- Bearing for one trunnion pin of a hydraulic cylinder that swings slightly between two fixed side plates.
- Datum: midplane between the plates.
- Each plate is 38.1 mm thick, its outer face at 180 mm, with a 120 mm bore on the pin's axis and, round it on a 165 mm circle, four tapped M16 holes, two of them in line with the cylinder.
- The cylinder's block reaches to 110 mm; from there a pin of 79.9 mm diameter runs out to 140 mm.
- The cylinder is lifted in between the plates with its pins on; the bearing has to go in afterwards from outside.
- Load: 201 kN thrust shared by two pins, so 100.5 kN across each, some 200 times an hour.
- Must be greased from outside. Dirty, wet surroundings.
- 160 a year.

The pins end 2 mm short of the plates' inner faces, which is what lets the cylinder in. The bearing must therefore reach inward through the plate to meet the pin.

The cap is a flange, 214 x 20 mm, with a spigot 69 mm long that ends 1 mm from the cylinder's block. An 80 mm socket, 32 mm deep, takes 29 mm of pin. Pressure is 100 500 / (80 x 29) = 43 MPa, fit for greased steel that moves a few degrees. The 20 mm wall round the socket carries the overhang: 100.5 kN at 16 mm from the plate bends it to about 12 MPa.

The spigot is 119.95 mm across, so the plate's bore takes the thrust. Four M16 screws on a 165 mm circle keep the cap in and stop it from tipping: the thrust acts 35 mm inward of the plate's middle, which makes 3.6 kNm and pulls the worst screw with some 11 kN, little for a fully tightened M16. A 9 mm hole down the middle brings grease from an M10 x 1 nipple.

C45, turned with spigot and socket in one chucking to keep them in line, then drilled and painted.

CAD program (CadQuery, mm):

```python
"""Trunnion cap. z = 0 is the plate's outer face, 180 mm from the midplane; +z points outward."""

import cadquery as cq

CLEAR = {6: 7, 8: 10, 10: 11, 12: 14, 16: 18, 20: 22}
CHAMFER = 2
PLAY = 0.1

SIDE_Y = 180
TRUNNION_D, TRUNNION_BLOCK, TRUNNION_L = 80, 220, 30
COVER_D, COVER_T, COVER_SPIGOT = 214, 20, 120
COVER_HOLES_D, COVER_HOLES = 165, 4
COVER_L, COVER_SOCKET = SIDE_Y - TRUNNION_BLOCK / 2 - 1, TRUNNION_L + 2

cap = (
    cq.Workplane("XY")
    .circle(COVER_D / 2)
    .extrude(COVER_T)
    .faces("<Z")
    .workplane(origin=(0, 0, 0))
    .circle((COVER_SPIGOT - PLAY / 2) / 2)
    .extrude(COVER_L)
    .edges("<Z or >Z")
    .chamfer(CHAMFER)
)
cap = cap.faces("<Z").workplane(origin=(0, 0, -COVER_L)).hole(TRUNNION_D, COVER_SOCKET)
cap = (
    cap.faces(">Z")
    .workplane(origin=(0, 0, COVER_T))
    .polarArray(COVER_HOLES_D / 2, 0, 360, COVER_HOLES)
    .hole(CLEAR[16], COVER_T)
)
cap = cap.faces(">Z").workplane(origin=(0, 0, COVER_T)).hole(10, 10)  # M10 x 1 for the grease nipple
cap = cap.faces(">Z").workplane(origin=(0, 0, COVER_T)).hole(9, COVER_T + COVER_L)

result = cap
```
